- Closes the lower end of a 1U CubeSat, squares its rails and carries cameras and service fittings. 2 a year; 20 g at launch.
- Datum: body centre, z up from the rails' ends, mm. Stay above z 0.
- Rails: inner corners at x, y ±41.5. Crossbars: outer faces x ±46, z 7 to 15; M2.5 at y ±15, z 11.
- Solar panels on all four faces, ±50: M2.5 at 34 right, z 14.75, and 22.5 left, z 11.25.
- Camera brackets: soles at z 5; M2.5 from below, 18 square round (26.5, 12.5) and (-26.5, -12.5).
- Views: slots 32 × 16 at (-17.5, 12.5), 41 × 20 at (20, -12.5).
- +y face, z 5.9: data socket 8.9 × 3.2 at x -12, its M2 ears at y 36.5, z 7.5, 16 apart; pull pin at x 10, shank 2.45, neck 2.9, M3 ball detent at y 43.2.
- Pin's switch: M2 at x 16.4, y 29.75 and 36.25, adjustable.

The base has to square the rails and carry everything at the lower end, so I make it one tray, milled from 6061-T6 plate and anodised, but for bare earth points where it lies on the crossbars: the oxide would insulate it from the frame.

- **Walls:** four, each 4 thick, with inner faces 92.0 apart; the two across x lie on the crossbars without a gap. They are thick enough for sunk M2.5 heads and for the panels' threads. A 0.5 lead-in helps them over the bars.
- **Corners:** notches leave 0.05 to each rail. Their inner corners are relieved, because a cutter's round would foul the rails' sharp edges.
- **Floor:** 2 thick, its underside at z 1. Round seats raise the brackets to z 5 and the socket's ears to 7.5.
- **Pull pin:** a block 9 wide behind the wall lengthens its bore to 10 and holds the detent from above.
- **Switch:** 2.6 holes let it slide 0.3 either way against the pin. Slots in the underside keep its nuts from turning.

The wall holes are drilled in a jig.

The model, in build123d:

```python
"""Base. The tray that closes the lower end and carries the payload."""

import math
from build123d import *

QUARTERS = (0, 90, 180, 270)
CLEARANCE = {2: 2.2, 2.5: 2.7, 3: 3.2}  # ISO 273 fine
COUNTERSINK = {2: 4.5, 2.5: 5.6}  # ISO 10642
LEAD_IN = 0.3  # chamfer of pins' ends and bores' mouths
SIDE = 100
RAIL_LENGTH = 113.5
RAIL = 8.5
HALF = SIDE / 2
RAIL_IN = HALF - RAIL
WALL = 4  # the two across x lie outside the crossbars
WALL_IN = HALF - WALL
WALL_LEAD_IN = 0.5  # the crossbars lie on two of the walls with no gap; these faces are finished to 0.02
LOW_BAR_Z = (7, 15)
FRAME_SCREW_U = 15
LOW_SCREW_Z = sum(LOW_BAR_Z) / 2
SUB_MICROSWITCH_T = 5.8  # case thickness
SUB_MICROSWITCH_PITCH = 6.5  # between the mounting holes
SUB_MICROSWITCH_PX = -1.5  # plunger from the middle, along the case, counted toward -y
SUB_MICROSWITCH_FREE = 5.9  # actuator's top at rest, above the holes
SWITCH_PRESSED = 0.7  # it switches at 0.4
BASE_Z = 1
FLOOR_Z = 3
BASE_TOP = 18
RAIL_PLAY = 0.05
CORNER_RELIEF_R = 3.1
POCKET_R = 3.2
PANEL_Z = RAIL_LENGTH / 2
PANEL_SCREWS = [(-34, 42), (34, -42), (22.5, 45.5), (-22.5, -45.5)]
CAMERA_Y = 12.5
EARTH_WINDOW, EARTH_WINDOW_X = (32, 16), -17.5  # slots in the floor: length, width; their middles
STAR_WINDOW, STAR_WINDOW_X = (41, 20), 20
BRACKET_FOOT_X = 26.5
BRACKET_SCREW_PITCH = 18
BRACKET_SEAT_D, BRACKET_SEAT_Z = 8, 5
SERVICE_Z = FLOOR_Z + SUB_MICROSWITCH_T / 2  # axis of the pull pin and the data port
PORT_X = -12
PORT_WINDOW = (9.3, 3.5)
PORT_EAR_Y = 36.5
PORT_EAR_PITCH = 16
PORT_BOSS_D, PORT_BOSS_Z = 5, 7.5
PULL_X = 10
PULL_BORE, PULL_PLAY = 2.5, 0.05
PULL_NECK_BORE = 3
PULL_BUTTON_Y = 34.5
PULL_SWITCH_HOLE, NUT_SLOT, NUT_SLOT_DEPTH = 2.6, (6, 4.1), 1.2  # the switch is slid against the pin and clamped; the slots hold its nuts
GUIDE_W, GUIDE_Y, GUIDE_TOP = 9, 40, 14.2
DETENT_Y = 43.2
UP = (Align.CENTER, Align.CENTER, Align.MIN)
DOWN = (Align.CENTER, Align.CENTER, Align.MAX)


def turned(angle):
    return Rot(0, 0, angle)


def on_wall(side, u, z):
    """A place on the outer face of a side, with its z pointing outward."""
    return turned(side) * Pos(u, -HALF, z) * Rot(90, 0, 0)


def from_below(x, y, z):
    return Pos(x, y, z) * Rot(180, 0, 0)


def grid(pitch_x, pitch_y, x=0, y=0):
    return [(x + i * pitch_x / 2, y + j * pitch_y / 2) for i, j in ((-1, -1), (1, -1), (1, 1), (-1, 1))]


def drill(d, depth):
    Cylinder(d / 2, depth, align=DOWN, mode=Mode.SUBTRACT)


def bore(d, depth, lead_in=LEAD_IN):
    drill(d, depth)
    Cone(d / 2, d / 2 + lead_in, lead_in, align=DOWN, mode=Mode.SUBTRACT)


def countersink(d, depth):
    drill(CLEARANCE[d], depth)
    Cone(d / 2, COUNTERSINK[d] / 2, (COUNTERSINK[d] - d) / 2, align=DOWN, mode=Mode.SUBTRACT)


def span(x0, x1, y0, y1, mode=Mode.ADD):
    """A rectangle between two pairs of sizes."""
    with Locations(((x0 + x1) / 2, (y0 + y1) / 2)):
        Rectangle(abs(x1 - x0), abs(y1 - y0), mode=mode)


def end_frame_outline():
    """The tray's outline: its notches locate the four rails."""
    notch = RAIL_IN - RAIL_PLAY
    relief = notch + CORNER_RELIEF_R * math.cos(math.radians(45))
    with BuildSketch() as outline:
        Rectangle(SIDE, 2 * notch)
        Rectangle(2 * notch, SIDE)
        with GridLocations(2 * relief, 2 * relief, 2, 2):
            Circle(CORNER_RELIEF_R + RAIL_PLAY, mode=Mode.SUBTRACT)
    return outline.sketch


def wall_lead_in(edge):
    """Breaks the inner edges of the four walls; the plane's normal points away from them."""
    with BuildSketch(edge.offset(-WALL_LEAD_IN)) as mouth:
        Rectangle(2 * WALL_IN, 2 * WALL_IN)
    extrude(mouth.sketch, WALL_LEAD_IN, taper=-45, mode=Mode.SUBTRACT)


BRACKET_SCREWS = [at for way in (1, -1) for at in grid(BRACKET_SCREW_PITCH, BRACKET_SCREW_PITCH, way * BRACKET_FOOT_X, way * CAMERA_Y)]
PORT_EARS = [(PORT_X + way * PORT_EAR_PITCH / 2, PORT_EAR_Y) for way in (-1, 1)]
PULL_SWITCH_X = PULL_X + (PULL_BORE - PULL_PLAY) / 2 + SUB_MICROSWITCH_FREE - SWITCH_PRESSED
PULL_SWITCH_Y = PULL_BUTTON_Y + SUB_MICROSWITCH_PX
PULL_SWITCH_HOLES = [(PULL_SWITCH_X, PULL_SWITCH_Y + way * SUB_MICROSWITCH_PITCH / 2) for way in (-1, 1)]
LOW_PANEL_SCREWS = [(side, u, PANEL_Z + v) for side in QUARTERS for u, v in PANEL_SCREWS if v < 0]
LOW_FRAME_SCREWS = [(side, u, LOW_SCREW_Z) for side in (90, 270) for u in (-FRAME_SCREW_U, FRAME_SCREW_U)]

underside, floor = Plane.XY.offset(BASE_Z), Plane.XY.offset(FLOOR_Z)
with BuildPart() as base:
    with BuildSketch(underside):
        add(end_frame_outline())
    extrude(amount=BASE_TOP - BASE_Z)
    with BuildSketch(floor) as pocket:
        Rectangle(2 * WALL_IN, 2 * WALL_IN)
        span(PULL_X - GUIDE_W / 2, PULL_X + GUIDE_W / 2, GUIDE_Y, HALF, Mode.SUBTRACT)
        fillet(pocket.vertices().filter_by_position(Axis.X, PULL_X - GUIDE_W, PULL_X + GUIDE_W).group_by(Axis.Y)[-1], POCKET_R)
    extrude(amount=BASE_TOP, mode=Mode.SUBTRACT)
    with Locations((0, 0, GUIDE_TOP)):
        Box(2 * WALL_IN, 2 * WALL_IN, BASE_TOP, align=UP, mode=Mode.SUBTRACT)
    wall_lead_in(Plane.XY.offset(BASE_TOP))
    # Seats for the camera brackets and the data port
    with Locations(*[(x, y, FLOOR_Z) for x, y in BRACKET_SCREWS]):
        Cylinder(BRACKET_SEAT_D / 2, BRACKET_SEAT_Z - FLOOR_Z, align=UP)
    with Locations(*[(x, y, FLOOR_Z) for x, y in PORT_EARS]):
        Cylinder(PORT_BOSS_D / 2, PORT_BOSS_Z - FLOOR_Z, align=UP)
    # Pockets in the underside for the pin switch's nuts
    with BuildSketch(underside), Locations(*PULL_SWITCH_HOLES):
        SlotOverall(*NUT_SLOT)
    extrude(amount=NUT_SLOT_DEPTH, mode=Mode.SUBTRACT)
    # Holes through the floor
    with BuildSketch(underside):
        with Locations((EARTH_WINDOW_X, CAMERA_Y)):
            SlotOverall(*EARTH_WINDOW)
        with Locations((STAR_WINDOW_X, -CAMERA_Y)):
            SlotOverall(*STAR_WINDOW)
    extrude(amount=FLOOR_Z - BASE_Z, mode=Mode.SUBTRACT)
    with Locations(*[(x, y, PORT_BOSS_Z) for x, y in PORT_EARS]):
        drill(2, PORT_BOSS_Z)
    with Locations(*[(x, y, FLOOR_Z) for x, y in PULL_SWITCH_HOLES]):
        drill(PULL_SWITCH_HOLE, FLOOR_Z)
    with Locations((PULL_X, DETENT_Y, GUIDE_TOP)):
        drill(3, GUIDE_TOP)
    with Locations(*[from_below(x, y, BASE_Z) for x, y in BRACKET_SCREWS]):
        countersink(2.5, BRACKET_SEAT_Z)
    # Holes through the walls
    with Locations(*[on_wall(*at) for at in LOW_PANEL_SCREWS]):
        drill(2.5, WALL)
    with Locations(*[on_wall(*at) for at in LOW_FRAME_SCREWS]):
        countersink(2.5, WALL)
    with Locations(on_wall(180, -PULL_X, SERVICE_Z)):
        bore(PULL_NECK_BORE, WALL)
        drill(PULL_BORE, HALF - GUIDE_Y)
    with BuildSketch(on_wall(180, -PORT_X, SERVICE_Z)):
        SlotOverall(*PORT_WINDOW)
    extrude(amount=-WALL, mode=Mode.SUBTRACT)

result = base.part
```
